This is a toothed belt wheel on a countershaft inside a robot's upper arm. It has 68 teeth for an AT3 belt 16 mm wide, which runs from a flanged pinion. The shaft is 15 mm thick with a 5 mm key. The wheel sits on the face of a pinion below; from that face the belt's middle is at 8.5 mm, the key's straight flanks end at 21.5 mm, and an end washer of 18 mm clamps at 25.5 mm. A cable tray lies 18.5 mm above the seat, with an opening 30 mm wide round the shaft. Peak torque is 15 N m, reversing at up to 215 rpm, and any play would show at the tool. Fifty are wanted each year.

I turn the blank from 6061, hob the teeth and broach the keyway. Aluminium keeps a fast-reversing wheel light, but its keyway needs length. Over the 17 mm of the toothed rim alone the key would press with 2,000 N / (17 x 2 mm) = 59 MPa. A hub 8.5 mm longer brings all 21.5 mm of flank into use, and 47 MPa.

The hub is 26 mm across, 2 mm clear of the tray's opening on each side, and ends in a 19 mm nose under the washer. It is smaller than the tooth roots, so the hob runs out freely.

The rim is 1 mm wider than the belt and passes 1.5 mm under the tray. It has no flanges, as those of the pinion guide the belt. Six 11 mm holes in the web take out 26 g. The keyway is 0.03 mm narrower than its key.

The model, in build123d:

```python
"""Elbow second wheel, drawn hub down: the hub's end, under the washer, is at z = 0, and the face that sits on the pinion at z = 25.5."""

import math
from build123d import *

LEAD_IN = 0.5
KEYSEATS = {12: (4, 2.5, 1.8), 14: (5, 3, 2.3), 15: (5, 3, 2.3), 30: (6, 3.5, 2.8)}  # DIN 6885, by the shaft: width, depth in the shaft, in the hub; the shaft of 30 has the smaller key of one of 22
KEY_TIGHT = 0.03  # keyseats and keyways are so much narrower than their keys, as P9 on h6: no hub has backlash
LAND = {3: 0.2, 5: 0.61}  # pitch line to the pulley's rim
TOOTH = {3: (1.5, 1.1), 5: (2.5, 1.2)}  # width at the tip, height
FLANK, GROOVE_PLAY, BELT_PLAY = 25, 0.05, 1  # degrees; a groove over its tooth; a pulley over its belt's width
STAGES = {  # pitch, belt width, teeth of the wheel, of the pinion, of the belt, place of the belt's middle along its shaft in the robot, unused here
    "waist output": (3, 25, 134, 32, 150, 27.5),
    "waist middle": (3, 16, 54, 26, 100, 90.5),
    "waist motor": (3, 10, 90, 26, 117, 50.5),
    "shoulder output": (5, 32, 116, 26, 132, 55.5),
    "shoulder middle": (3, 25, 64, 24, 100, 144.5),
    "shoulder motor": (3, 10, 112, 26, 133, 177.5),
    "elbow output": (5, 25, 64, 24, 105, 127.5),
    "elbow middle": (3, 16, 68, 24, 238, 150),
    "elbow motor": (3, 10, 104, 26, 133, 165),
    "wrist output": (5, 10, 36, 16, 156, 26),
    "wrist motor": (3, 10, 58, 18, 183, 14),
}
HUBS, NOSE_L, WHEEL_RECESS = {12: (22, 18), 15: (26, 19)}, 1.5, 19  # by the shaft: hub, and its nose, here under the end washer
KEYED_WHEELS = {  # bore, hub length, recess for the shaft's end screw; their keys bear with under 50 MPa at peak torque
    "waist middle": (15, 4.5, 0), "waist motor": (12, 5.6, 0), "shoulder middle": (15, 15.5, 5), "shoulder motor": (12, 13.5, 6), "elbow middle": (15, 8.5, 0), "elbow motor": (12, 6.5, 0),
}
X = Vector(1, 0, 0)
Z = Vector(0, 0, 1)


def polar(r, angle, about=(0, 0)):
    return about[0] + r * math.cos(math.radians(angle)), about[1] + r * math.sin(math.radians(angle))


def circle_of(count, r, start=0, about=(0, 0)):
    return [polar(r, start + 360 * k / count, about) for k in range(count)]


def radius(teeth, pitch):
    return teeth * pitch / (2 * math.pi)


def rim(stage):
    pitch, _, teeth = STAGES[stage][:3]
    return radius(teeth, pitch) - LAND[pitch]


def level(spots, z):
    return [(x, y, z) for x, y in spots]


def seat(spot, way=-Z):
    """The place of a screw, pin or drill that enters at spot and points that way."""
    return Location(Plane(origin=spot, x_dir=X if abs(way.X) < 0.01 else way.cross(Z) * -1, z_dir=-way))


HIGH = (Align.CENTER, Align.CENTER, Align.MAX)


def drill(spots, d, depth, way=-Z):
    with Locations(*[seat(spot, way) for spot in spots]):
        Cylinder(d / 2, depth, align=HIGH, mode=Mode.SUBTRACT)


def half_section(*corners):
    """The section of a turned piece from corners (diameter, z), or (diameter, z, chamfer)."""
    points = [Vector(c[0] / 2, 0, c[1]) for c in corners]
    outline = []
    for k, corner in enumerate(corners):
        here, neighbours = points[k], (points[k - 1], points[(k + 1) % len(points)])
        outline += [here + (p - here).normalized() * corner[2] for p in neighbours] if len(corner) > 2 else [here]
    return Face(Wire.make_polygon(outline))


def cut_teeth(teeth, pitch, z, width):
    """Grooves with a little play, the first on x."""
    (tip, height), flank = TOOTH[pitch], math.tan(math.radians(FLANK))
    floor, mouth = (tip + GROOVE_PLAY) / 2, (tip + GROOVE_PLAY) / 2 + (height + 0.2) * flank
    with BuildSketch(Plane.XY.offset(z)) as grooves:
        with PolarLocations(radius(teeth, pitch) - LAND[pitch] - height - GROOVE_PLAY, teeth):
            Polygon((0, -floor), (height + 0.2, -mouth), (height + 0.2, mouth), (0, floor), align=None)
    extrude(grooves.sketch, amount=width, dir=Z, mode=Mode.SUBTRACT)


def cut_keyway(bore, z, length):
    width, _, depth = KEYSEATS[bore]
    with Locations((0, 0, z)):
        Box(bore / 2 + depth, width - KEY_TIGHT, length, align=(Align.MIN, Align.CENTER, Align.MIN), mode=Mode.SUBTRACT)


stage = "elbow middle"

pitch, width, teeth = STAGES[stage][:3]
(bore, hub, recess), r = KEYED_WHEELS[stage], rim(stage)
(hub_d, nose), top = HUBS[bore], hub + width + BELT_PLAY
web = r - 6 - hub_d / 2
holes = hub_d / 2 + 2 + web / 2
mouth = [(WHEEL_RECESS, top, LEAD_IN), (WHEEL_RECESS, top - recess), (bore, top - recess)] if recess else [(bore, top, 0.3)]
with BuildPart() as wheel:
    revolve(half_section((bore, 0, 0.3), (nose, 0), (nose, NOSE_L), (hub_d, NOSE_L, LEAD_IN), (hub_d, hub), (2 * r, hub), (2 * r, top), *mouth), Axis.Z)
    cut_teeth(teeth, pitch, hub, top - hub)
    cut_keyway(bore, 0, top)
    if web > 12:
        drill(level(circle_of(6, holes, 30), top), math.floor(min(web - 2, holes - 4, 25)), top - hub)

result = wheel.part
```
